- Turns knob movement into stage lift in a microscope's focus drive, while a separate fine-focus shaft runs through its middle.
- Datum: x = 0 at the middle of the arm, positive to the right, along the shaft's axis.
- Runs in a fixed sleeve, bore 10.05, from x = -42.4 to 48.1, with a window at the rack.
- Rack: module 0.5, 20 degrees, 7 wide, centred at x = -13, pitch line 4.6 from the axis.
- Left knob's hub: bore 10.05, x = -48 to -42.5, with one radial M3 set screw at mid-width.
- Output gear on the right: bore 9.00, 4 wide, starting at x = 48.2; it is pressed on.
- Fine shaft: 2.97 diameter, right through, in two sintered bushes 6 outside and 4 long, centred at x = ±46.
- Hand torque at the left knob: up to 1.5 Nm.
- 2,000 a year.

The rack's distance leaves room for 18 teeth of module 0.5: a 9 mm pitch circle with 0.1 mm of backlash room, and tips at 10 mm that still pass through the sleeve. The teeth are cut in the shaft itself, since a separate pinion on a hollow shaft would leave each only about 0.8 mm of wall.

It is free-cutting steel, turned, drilled, reamed from both ends and hobbed. The teeth are 9 mm wide for the 7 mm rack. On both sides the shaft drops to 7.6 mm, below the 7.75 mm tooth root, so the hob runs out freely. That neck, with its 4.5 mm bore, sees about 20 MPa at 1.5 Nm. The teeth see about 310 MPa, so they are the part to test.

The right bush seat is deep enough to put the bush inboard of the pressed-on gear, which would otherwise squeeze it directly. The gear's seat is 9.03 mm and knurled. A flat 0.5 mm deep takes the hub's screw.

The part in FreeCAD (millimetres):

```python
"""Pinion shaft. Its axis is z here: the brief's x is the program's z, with the same zero and direction."""

from math import acos, cos, degrees, pi, radians, sin, tan

import FreeCAD as App
import Part
from FreeCAD import Vector

TIGHT = 0.03
RACK_M = 0.5
PINION_Z = 18
WHEEL_W = 4
PINION_FACE = 4.5
SHAFT_D = 10
SHAFT_FLAT = 4.5
HUB_D = 9
BEARING_D = 6
BEARING_L = 4
PLATE_X = 42.5
PLATE_T = 5.5
GEAR_X = [48.2, 52.4, 55.4, 59.5]  # places along the shaft's axis; the output gear starts at the first, and the rest lie past the shaft's end and are not used here
RACK_X = -13


def ring(radius, angles, z):
    return [Vector(radius * cos(radians(a)), radius * sin(radians(a)), z) for a in angles]


def teeth(module, count, z0, z1):
    """Involute spur teeth, 20 degrees, with a tooth on +x."""
    pitch, involute = module * count / 2, lambda a: tan(a) - a
    base, root, tip = pitch * cos(radians(20)), pitch - 1.25 * module, pitch + module
    radii = [base, pitch, tip]
    half = [degrees((pi / 2 - 0.08) / count + involute(radians(20)) - involute(acos(base / r))) for r in radii]
    outline = []
    for a in (360 * k / count for k in range(count)):
        rise, fall = ([ring(r, [a + side * h], z0)[0] for r, h in zip(radii, half)] for side in (-1, 1))
        ends = (a + half[0], a + 360 / count - half[0])
        gap = ring(root, ends, z0)
        outline += [
            Part.Arc(rise[0], rise[1], rise[2]).toShape(),
            Part.LineSegment(rise[2], fall[2]).toShape(),
            Part.Arc(fall[2], fall[1], fall[0]).toShape(),
            Part.LineSegment(fall[0], gap[0]).toShape(),
            Part.LineSegment(gap[0], gap[1]).toShape(),
            Part.LineSegment(gap[1], ring(base, ends, z0)[1]).toShape(),
        ]
    return Part.Face(Part.Wire(outline)).extrude(Vector(0, 0, z1 - z0))


SHAFT_ENDS = (-PLATE_X - PLATE_T, GEAR_X[0] + WHEEL_W)
EDGE = 0.3
shaft_r, neck_r, hub_r = SHAFT_D / 2, 7.6 / 2, (HUB_D + TIGHT) / 2

# turned shaft, with its square outer corners chamfered, except at the low shoulder behind the output gear
profile = [
    (0, SHAFT_ENDS[0]),
    (shaft_r - EDGE, SHAFT_ENDS[0]),
    (shaft_r, SHAFT_ENDS[0] + EDGE),
    (shaft_r, RACK_X - 12 - EDGE),
    (shaft_r - EDGE, RACK_X - 12),
    (neck_r, RACK_X - 12),
    (neck_r, RACK_X + 12),
    (shaft_r - EDGE, RACK_X + 12),
    (shaft_r, RACK_X + 12 + EDGE),
    (shaft_r, GEAR_X[0]),
    (hub_r, GEAR_X[0]),
    (hub_r, SHAFT_ENDS[1] - EDGE),
    (hub_r - EDGE, SHAFT_ENDS[1]),
    (0, SHAFT_ENDS[1]),
    (0, SHAFT_ENDS[0]),
]
shaft = Part.Face(Part.makePolygon([Vector(r, 0, z) for r, z in profile])).revolve(
    Vector(0, 0, 0), Vector(0, 0, 1), 360
)

flat = Part.makeBox(6 - SHAFT_FLAT, 12, PLATE_T, Vector(SHAFT_FLAT, -6, SHAFT_ENDS[0]))

bore = Part.makeCylinder(4.5 / 2, SHAFT_ENDS[1] - SHAFT_ENDS[0], Vector(0, 0, SHAFT_ENDS[0]))
left_bush = Part.makeCylinder(BEARING_D / 2, BEARING_L + 0.5, Vector(0, 0, SHAFT_ENDS[0]))
# the right bush lies inboard of the hub that the output wheel squeezes
right_bush = Part.makeCylinder(
    BEARING_D / 2, sum(SHAFT_ENDS) + BEARING_L + 0.5, Vector(0, 0, SHAFT_ENDS[1]), Vector(0, 0, -1)
)

result = shaft.fuse(teeth(RACK_M, PINION_Z, RACK_X - PINION_FACE, RACK_X + PINION_FACE))
for tool in (bore, left_bush, right_bush, flat):
    result = result.cut(tool)
result = result.removeSplitter()
Part.show(result)
```
